Two bearings that take a ball screw's thrust need their outer rings clamped in their housing, against 505 N pulling them out. From the housing's face, the 22 mm bore is 16 deep and the pair 14 wide, though it may be 0.5 narrower, and the bore's depth 0.1 off. Inner rings and cages lie within 18 mm diameter and must not be touched; the 12 mm screw turns in the middle. The housing has M3 threads 13 above and below the axis, 5.25 to each side. In an overrun a nut flange comes within 7.6 mm of the housing's face. Its screw heads come within 3.6 mm, everywhere more than 10.3 mm to the side of the axis. Two bumpers, 8 mm across, stand 12 out of the housing's face, level with the axis and 16.5 to each side of it. The place is dry and greased, and 500 are needed a year.

The ring must be clamped before the flange touches the housing, whatever the tolerances. The nose is 3 long and the bearing lies 2 deep, so 1 mm stays open under the flange. With the narrowest pair, and bore and nose each 0.1 off, 1 - 0.5 - 0.2 leaves 0.3.

I turn it from C45, with nose, flange and bore in one chucking so that the nose presses squarely. The nose is 21.95 across. A relief 18 wide and 0.5 deep keeps it off the inner ring and cage, and a 13 mm bore clears the screw by 0.5 all round.

The flange is 37 across and 4 thick, so it ends 5 mm from the housing and the nut flange stops 2.6 short of it. Flats 19.5 apart, which trim the nose too, let the screw heads pass 0.6 away. Four countersunk M3 lie flush and share the thrust, 126 N each.

CAD program (FreeCAD, mm):

```python
"""Bearing retainer. z = 0 is the flange's underside, 1 off the housing's face; z points away from the housing, x is vertical."""

import FreeCAD as App
import Part
from FreeCAD import Vector

EDGE = 0.5
CLEARANCE = {2: 2.4, 3: 3.4, 4: 4.5}
COUNTERSINK = {2: 4.6, 3: 6.8}
SHOULDER_BORE = 18
RETAINER_D, RETAINER_FLATS, RETAINER_T, RETAINER_BORE = 37, 19.5, 4, 13
RETAINER_NOSE_D, RETAINER_NOSE_L, RETAINER_RELIEF = 21.95, 3, 0.5
RETAINER_SCREW_PITCH = 26
RETAINER_SCREW_SPAN = 10.5


def grid(length, width):
    """The four corners of a hole pattern."""
    return [(sx * length / 2, sy * width / 2) for sx in (-1, 1) for sy in (-1, 1)]


retainer = Part.makeCylinder(RETAINER_D / 2, RETAINER_T)
nose = Part.makeCylinder(RETAINER_NOSE_D / 2, RETAINER_NOSE_L, Vector(0, 0, -RETAINER_NOSE_L))  # bears on the outer ring
retainer = retainer.fuse(nose).removeSplitter()
rims = [
    e for e in retainer.Edges
    if e.CenterOfMass.z < -RETAINER_NOSE_L + 0.01 or e.CenterOfMass.z > RETAINER_T - 0.01
]
retainer = retainer.makeChamfer(EDGE, rims)
flats = Part.makeBox(
    RETAINER_D, RETAINER_FLATS, 2 * RETAINER_T,
    Vector(-RETAINER_D / 2, -RETAINER_FLATS / 2, -RETAINER_T),
)
retainer = retainer.common(flats)  # flats clear the bumpers, and the heads of the nut's screws

bottom = Vector(0, 0, -RETAINER_NOSE_L)
retainer = retainer.cut(Part.makeCylinder(RETAINER_BORE / 2, RETAINER_NOSE_L + RETAINER_T, bottom))
retainer = retainer.cut(Part.makeCylinder(SHOULDER_BORE / 2, RETAINER_RELIEF, bottom))  # clear of the inner ring and the cage

hole_r, sink_r = CLEARANCE[3] / 2, COUNTERSINK[3] / 2
sink_depth = sink_r - hole_r  # 90 degree countersink
for x, y in grid(RETAINER_SCREW_PITCH, RETAINER_SCREW_SPAN):
    retainer = retainer.cut(Part.makeCylinder(hole_r, RETAINER_T, Vector(x, y, 0)))
    retainer = retainer.cut(Part.makeCone(hole_r, sink_r, sink_depth, Vector(x, y, RETAINER_T - sink_depth)))

result = retainer.removeSplitter()
Part.show(result)
```
